Each finger of a robot hand is closed by two links that push on this cross pin in the finger's forked first segment. From the finger's middle plane, the fork's cheeks run from 5.8 to about 7.3 mm on either side, with 2.00 mm reamed holes. The links are 1 mm thick, centred 3.65 mm from the middle, and swing on the pin in 2.05 mm holes. Together they push with up to 270 N. Nothing may stand out of the finger's sides, and the pin must not creep out over 500,000 closings in dry, sometimes dusty rooms. With four fingers to a hand, 2,000 are needed a year.

Bending settles the material. Each link brings 135 N at 3.65 mm and the cheek takes it at about 6.25 mm: 135 × 2.6 / 0.81 mm³ is roughly 430 MPa. A soft stainless pin would take a set, so this one is turned from 420, hardened and ground. The hard surface also suits the links that swing on it.

I grind it to 2.02 mm over its whole length. That is 0.02 mm of interference in the cheeks, which keeps it in place without clips, and it still leaves the links 0.03 mm to run. One plain diameter also means that it can go in from either side.

At 14 mm it lies about 0.3 mm below each side of the finger. Both ends have a 0.3 mm chamfer to start the press fit.

CAD program (build123d, mm):

```python
"""Link pin 14. It lies along z from one end at z = 0; the finger's middle plane is at z = 7."""

import math
from build123d import *

PLAY = 0.1                        # each side in a fork
PIN_D = 2
PIN_OVER = 0.02                   # link pins and bushes are this much over their holes
LEAD_IN = 0.3
THUMB_FORK = 13
THUMB_PIN_L = THUMB_FORK - 2 * PLAY   # length of the hand's thumb pins, which share this profile


def outline(corners):
    """A face through corners (u, v) or (u, v, radius)."""
    edges, spans = [], []
    for before, here, after in zip(corners[-1:] + corners[:-1], corners, corners[1:] + corners[:1]):
        p, r = Vector(*here[:2]), sum(here[2:])
        a, b = (Vector(*before[:2]) - p).normalized(), (Vector(*after[:2]) - p).normalized()
        half = math.acos(a.dot(b)) / 2
        spans.append((p + a * r / math.tan(half), p + (a + b).normalized() * (r / math.sin(half) - r), p + b * r / math.tan(half), r))
    for (start, middle, end, r), following in zip(spans, spans[1:] + spans[:1]):
        edges += [Edge.make_three_point_arc(start, middle, end)] if r else []
        edges += [Edge.make_line(end, following[0])] if (end - following[0]).length > 1e-6 else []
    return Face(Wire(edges))


def turn(profile, at=Plane.XY, mode=Mode.ADD):
    """Revolves corners (radius, z) about the normal of a plane."""
    revolve(at.location * (Plane.XZ * outline(profile)), Axis(at.origin, at.z_dir), mode=mode)


def tube_profile(bore, d, length, edge):
    return [(bore / 2, 0), (d / 2 - edge, 0), (d / 2, edge), (d / 2, length - edge), (d / 2 - edge, length), (bore / 2, length)]


def pin_profile(length):
    """Half the pin's section. Only the shorter thumb pins have a 0.15 mm chamfer; this pin has LEAD_IN at both ends."""
    return [(0, 0), *tube_profile(0, PIN_D + PIN_OVER, length, 0.15 if length == THUMB_PIN_L else LEAD_IN)[1:]]


length = 14

with BuildPart() as part:
    turn(pin_profile(length))

result = part.part
```
